When a child plugs two capsules of our kit together, the shafts inside must connect by themselves, whatever their angle. You design the piece on the shaft's end; it meets another with the same driving end. Zero is the plane where the two ports touch.

Your port is an octagonal hole, 10.8 mm over flats at its narrowest. At 8.2 mm deep lies the flange of a nylon bearing. It is the slow shafts' inward stop, so their couplings may touch it, but with little drag; the fast shaft has shoulders that keep its coupling off. The shaft stands out of it with a knurled 1.6 mm tip and should end 3.85 mm below zero.

The slow shafts carry up to 29 mN m at 200 rpm, the fast one 2 mN m at 9,600 rpm, both ways. Allow for 0.2 mm of axial float. We need 150,000 a year.

Flat-topped dogs would sometimes meet crest to crest and hold the capsules apart. Each of my three has a 45 degree roof over its whole width, so two couplings turn each other into mesh as they are pushed together. They then drive on the straight flanks below.

Each dog spans 56 degrees. Two fill 112 of every 120, which leaves 8 degrees to slip in. The ridges reach 2.1 mm past the joint and the roots lie at 2.6, so 0.5 mm is left for float. With all three sharing, 29 mN m puts about 3.6 N on each.

At 7 mm across, it clears the port by 1.9 mm all round. It stops 0.15 mm short of the bearing. A slow shaft's 0.2 mm of float can close that gap, so it touches only on a foot 4.4 mm wide, which keeps the drag small. The shaft bottoms in a blind hole 4.2 mm deep. It is moulded in acetal, which slides easily as the roofs meet.

CAD program (OpenSCAD, mm):

```openscad
/* Coupling. */

$fn = 96;
eps = 0.01;

PORT_LENGTH = 9;
PRESS = 0.05;
END_PLAY = 0.15;
DRAFT = 1;
SEAT_DRAFT = 0.6;
SHAFT = 2;
SHAFT_TIP = 1.6;
HUB_DEPTH = 4.2;
BEARING_FLANGE = 0.8;
COUPLING = 7;
COUPLING_LENGTH = PORT_LENGTH - BEARING_FLANGE - END_PLAY;
// root and ridge, from the end of the port
DOG = 2.6;
DOG_TIP = 2.1;
DOG_BORE = 3.6;
DOG_ANGLE = 56;
DOG_ROOF = 45;
DOGS = 3;
SHAFT_END = COUPLING_LENGTH - HUB_DEPTH;

length = COUPLING_LENGTH;
shaft = SHAFT_TIP;
shaft_end = SHAFT_END;

function slope(length, angle = DRAFT) = length * tan(angle);

function polar(radius, angle) = radius * [cos(angle), sin(angle)];

// What is revolved about z, as [diameter, height].
module revolved(points) {
    rotate_extrude()
        polygon([for (p = points) [p[0] / 2, p[1]]]);
}

// The drafted seat and boss, with the full round that the dogs are cut from.
module blank() {
    seat_end = 0.5 - length;
    boss = SHAFT + 2.4;
    revolved([
        [0, -length],
        [boss - 2 * slope(0.5), -length],
        [boss, seat_end],
        [COUPLING - 2 * slope(-DOG - seat_end, SEAT_DRAFT), seat_end],
        [COUPLING, -DOG],
        [COUPLING, DOG_TIP + 1],
        [0, DOG_TIP + 1]
    ]);
}

// A hole in which a shaft is pressed home, with a lead-in.
module blind_bore(diameter, mouth, floor) {
    revolved([
        [0, mouth - eps],
        [diameter + 0.5, mouth - eps],
        [diameter + 0.5, mouth],
        [diameter, mouth + 0.3],
        [diameter, floor],
        [0, floor]
    ]);
}

// The bore between the dogs, which narrows below their root.
module dog_bore() {
    floor = 1 - shaft_end;
    revolved([
        [0, floor],
        [DOG_BORE - 2 * slope(-DOG - floor, SEAT_DRAFT), floor],
        [DOG_BORE, -DOG],
        [DOG_BORE, DOG_TIP + 2],
        [0, DOG_TIP + 2]
    ]);
}

// Each dog is roofed over its whole width, so that two couplings turn each
// other into mesh; they drive on their straight flanks.
module dogs() {
    eaves = DOG_TIP - slope(COUPLING / 2, DOG_ROOF);
    root = -DOG - 1;
    for (i = [0 : DOGS - 1])
        rotate([0, 0, i * 360 / DOGS])
            intersection() {
                translate([0, 0, root - 1])
                    linear_extrude(DOG_TIP - root + 2)
                        polygon([
                            polar(DOG_BORE / 4, -DOG_ANGLE / 2),
                            polar(COUPLING, -DOG_ANGLE / 2),
                            polar(COUPLING, DOG_ANGLE / 2),
                            polar(DOG_BORE / 4, DOG_ANGLE / 2)
                        ]);
                rotate([90, 0, 90])
                    linear_extrude(2 * COUPLING, center = true)
                        polygon([
                            [-COUPLING / 2, root],
                            [COUPLING / 2, root],
                            [COUPLING / 2, eaves],
                            [0, DOG_TIP],
                            [-COUPLING / 2, eaves]
                        ]);
            }
}

difference() {
    intersection() {
        blank();
        union() {
            translate([-COUPLING, -COUPLING, -length - 1])
                cube([2 * COUPLING, 2 * COUPLING, length + 1 - DOG]);
            dogs();
        }
    }
    blind_bore(shaft - PRESS, -length, -shaft_end);
    dog_bore();
}
```
